The open ends of a drone's skid tubes are sharp, fill with mud and scratch the carrying case. Close them. The tube is 10 mm outside and 8 mm inside, cut square, and must not be drilled or glued. Taking the tube's end as datum, a foam sleeve starts 13.5 mm back along the tube, so nothing may reach that far. Flat ground lies 11 mm below the tube's axis and should be touched by the sleeve only. The closure comes off by hand when a sleeve is changed, and otherwise stays on through knocks, wet grass and frost down to -10 °C. Twelve thousand a year.

A soft cap over the outside covers the sharp edge and needs no fastener. Its bore is 9.6 mm on the 10 mm tube, a stretch of about 4 %, which holds it by grip alone and still lets a hand pull it off.

It covers 13 mm of the tube and stops 0.5 mm before the sleeve. At 12 mm outside it clears flat ground by 5 mm, with a wall of 1.2 mm. The closed end is 2 mm thick where knocks arrive, slightly domed and rounded at the rim so that it doesn't mark the case.

TPE moulds in a plain two-plate tool that parts at the mouth. It is soft enough to strip off the core pin, so the bore stays straight and grips along its whole length.

CAD program (CadQuery, mm):

```python
"""End cap. The tube's end is z = 0."""

import math

import cadquery as cq

CAP_BORE = 9.6
CAP_D, CAP_L, CAP_END, CAP_EDGE_R, CAP_DOME = 12, 15, 2, 2, 0.7

rim, mouth = CAP_D / 2, CAP_END - CAP_L
dome_r = (rim**2 + CAP_DOME**2) / (2 * CAP_DOME)
half = math.asin(rim / dome_r) / 2

cap = (
    cq.Workplane("XZ")
    .moveTo(0, 0)
    .lineTo(CAP_BORE / 2, 0)
    .lineTo(CAP_BORE / 2, mouth)
    .lineTo(rim, mouth)
    .lineTo(rim, CAP_END - CAP_DOME)
    .threePointArc(
        (dome_r * math.sin(half), CAP_END - dome_r * (1 - math.cos(half))),
        (0, CAP_END),
    )
    .close()
    .revolve(360, (0, 0, 0), (0, 1, 0))
    # the circle where the dome meets the side
    .edges(cq.selectors.NearestToPointSelector((0, 0, CAP_END - CAP_DOME)))
    .fillet(CAP_EDGE_R)
)

result = cap
```
